For the camera head we need the rear skin, 60 a year, without a mould. Datum is the nodding axis: z up, y to the rear, in mm.

The face's skin, 2.5 thick, ends at y 39.8. Its edge there is a rounded oblong about 190 wide, from z 4 up to 137, with a flatter hump for the upper camera that rises to 145 and runs back to y 60. The head's inner carrier offers two lugs with 2.3 mm pilot holes for thread-forming screws at x ±30, z 51; their faces lie at y 48. A speaker sits inside near y 22.

The head nods 30 degrees both ways over a neck of 31 mm radius, and the torso's collar lies 35 below the axis. The skin must come off from behind, to reach the cables.

It carries on the face's outline from a 0.4 mm seam and closes it in a round back, 85 mm behind the axis at its fullest. The wall is 2.5 mm like the face's, so the edges match.

The floor has a notch 75 mm wide that runs back to y 63, so that the neck has room when the head nods.

Two 10 mm bosses reach from the skin to the carrier's lugs. The screws enter from behind through 6.2 mm bores and bear on the last 3 mm of each boss. So short screws do, the heads are out of sight, and the pull goes straight into the carrier and not into the thin skin. Four slots of 40 × 3 mm let the speaker be heard.

Bosses, notch and a shape curved both ways would need a costly mould. Sintered PA12 makes them in one go, and is then smoothed and painted.

The model, in CadQuery:

```python
"""Nape shell."""

import math
import cadquery as cq

CLEAR = {2: 2.4, 2.5: 2.9, 3: 3.4, 4: 4.5, 5: 5.5, 6: 6.6, 8: 9, 12: 13.5}  # ISO 273, medium
SINK = {2: 4.4, 2.5: 5.2, 3: 6.2, 4: 8, 5: 9.5, 6: 11, 8: 14.5}  # counterbores
SKIN = 2.5  # wall of the head's skins, front and rear
SEAM = 0.4  # gap between two covers
HEAD_ROWS = [(4, 48, -58, 54, 3, 3, 0), (8, 72, -74, 68, 3.5, 3.2, 0), (17, 88, -85, 78, 4, 3.5, 0), (36, 95, -91, 83, 4.4, 3.6, 0), (72, 97, -93, 85, 4.5, 3.6, 0),
             (104, 95, -90, 83, 4.4, 3.6, 0), (122, 89, -82, 76, 4, 3.4, 0), (132, 76, -68, 63, 3.6, 3.2, 0), (137, 56, -48, 44, 3, 2.8, 0)]
HEAD_SPLIT, THROAT = 40, (75, 126)
BROW = (104, 34)
BROW_Z = 128
BROW_FRONT = -90
BROW_REAR = 60
CARRIER_REAR = 48
NAPE_SCREW = (30, 51)


def quarter(z, half, reach, mid, n, count):
    """A quarter of a section, from its widest line to its middle. n: 2 an ellipse, 6 nearly square."""
    turns = [k * math.pi / 400 for k in range(201)]
    fine = [cq.Vector(half * max(math.cos(t), 0) ** (2 / n) * (k < 200), mid + (reach - mid) * math.sin(t) ** (2 / n), z) for k, t in enumerate(turns)]
    run = [0]
    for a, b in zip(fine, fine[1:]):
        run.append(run[-1] + (b - a).Length)
    points = [fine[0]]
    for k in range(1, count):
        s = run[-1] * k / count
        i = sum(r <= s for r in run) - 1
        points.append(fine[i] + (fine[i + 1] - fine[i]) * ((s - run[i]) / (run[i + 1] - run[i])))
    points.append(fine[-1])
    ways = [cq.Vector(0, math.copysign(run[-1] / count, reach - mid), 0), cq.Vector(-run[-1] / count, 0, 0)]
    return points, ways


def section(z, half, front, rear, n_front, n_rear, mid):
    edges, count = [], 7
    for side, reach, n, back in ((1, rear, n_rear, False), (-1, rear, n_rear, True), (-1, front, n_front, False), (1, front, n_front, True)):
        points, ways = ([cq.Vector(side * v.x, v.y, v.z) for v in vectors] for vectors in quarter(z, half, reach, mid, n, count))
        if back:
            points, ways = points[::-1], [w * -1 for w in ways[::-1]]
        edges.append(cq.Edge.makeSpline(points, tangents=ways, parameters=list(range(count + 1)), scale=False))
    return cq.Wire.assembleEdges(edges)


def even(rows, step=14):
    """Rows at even steps, on curves that pass through the given ones and never overshoot them."""
    steps = [math.hypot(b[0] - a[0], max(abs(v - u) for u, v in zip(a[1:4], b[1:4]))) for a, b in zip(rows, rows[1:])]
    rates = [[(v - u) / h for u, v in zip(a, b)] for a, b, h in zip(rows, rows[1:], steps)]
    slopes = [rates[0], *([2 * p * q / (p + q) if p * q > 0 else 0 for p, q in zip(a, b)] for a, b in zip(rates, rates[1:])), rates[-1]]
    out, count = [], max(round(sum(steps) / step), 20)
    for i in range(count):
        s, k = i * sum(steps) / (count - 1), 0
        while k < len(steps) - 1 and s > steps[k]:
            s, k = s - steps[k], k + 1
        t, h = s / steps[k], steps[k]
        out.append([(1 + 2 * t) * (1 - t) ** 2 * a + t * (1 - t) ** 2 * h * p + t * t * (3 - 2 * t) * b + t * t * (t - 1) * h * q for a, b, p, q in zip(rows[k], rows[k + 1], slopes[k], slopes[k + 1])])
    return out


def inside(rows, wall):
    """The rows of the room that a wall leaves."""
    out = []
    for k, row in enumerate(rows):
        a, b = rows[max(k - 1, 0)], rows[min(k + 1, len(rows) - 1)]
        grows = [way * (b[i] - a[i]) / (b[0] - a[0]) for i, way in ((1, 1), (2, -1), (3, 1))]
        rise = wall * sum(g / math.hypot(1, g) for g in grows) / 3
        out.append([row[0] + rise, *(row[i] + way * (g * rise - wall * math.hypot(1, g)) for (i, way), g in zip(((1, 1), (2, -1), (3, 1)), grows)), *row[4:]])
    return out


def body(rows):
    return cq.Solid.makeLoft([section(*row) for row in rows])


def along_y(y):
    """A workplane across y, seen from the front."""
    return cq.Workplane("XZ", origin=(0, y, 0))


def head_body(wall=0.0):
    rows = even(HEAD_ROWS, 9)
    if wall:
        rows = inside(rows, wall)
        rows[0][0], rows[-1][0] = HEAD_ROWS[0][0] + wall, HEAD_ROWS[-1][0] - wall
    brow = (
        along_y(BROW_REAR - wall)
        .center(0, BROW_Z)
        .slot2D(BROW[0] - 2 * wall, BROW[1] - 2 * wall)
        .extrude(BROW_REAR - BROW_FRONT - 2 * wall)
        .faces(">Y").edges().fillet(16 - wall)
        .faces("<Y").edges().fillet(5 - wall)
    )
    return cq.Workplane(obj=body(rows)).union(brow)


spots = [(s * NAPE_SCREW[0], NAPE_SCREW[1]) for s in (1, -1)]

throat = cq.Workplane("XY").box(*THROAT, 12, centered=(True, True, False)).edges("|Z").fillet(8)
split = HEAD_SPLIT + SEAM / 2
rear_half = cq.Workplane("XY", origin=(0, split, -50)).box(300, 150 - split, 250, centered=(True, False, False))

# Bosses along y, which end inside a wall
posts = along_y(CARRIER_REAR).pushPoints(spots).circle(10 / 2).extrude(CARRIER_REAR - 120).intersect(head_body(SKIN / 2))

seat = CARRIER_REAR + 3
clearances = along_y(CARRIER_REAR).pushPoints(spots).circle(CLEAR[3] / 2).extrude(CARRIER_REAR - seat)
counterbores = along_y(seat).pushPoints(spots).circle(SINK[3] / 2).extrude(seat - 120)

vents = along_y(60).pushPoints([(0, 72 + 7 * k) for k in range(4)]).slot2D(40, 3).extrude(60 - 120)  # the speaker's vents

result = (
    head_body()
    .cut(head_body(SKIN))
    .cut(throat)
    .intersect(rear_half)
    .union(posts)
    .cut(clearances)
    .cut(counterbores)
    .cut(vents)
)
```
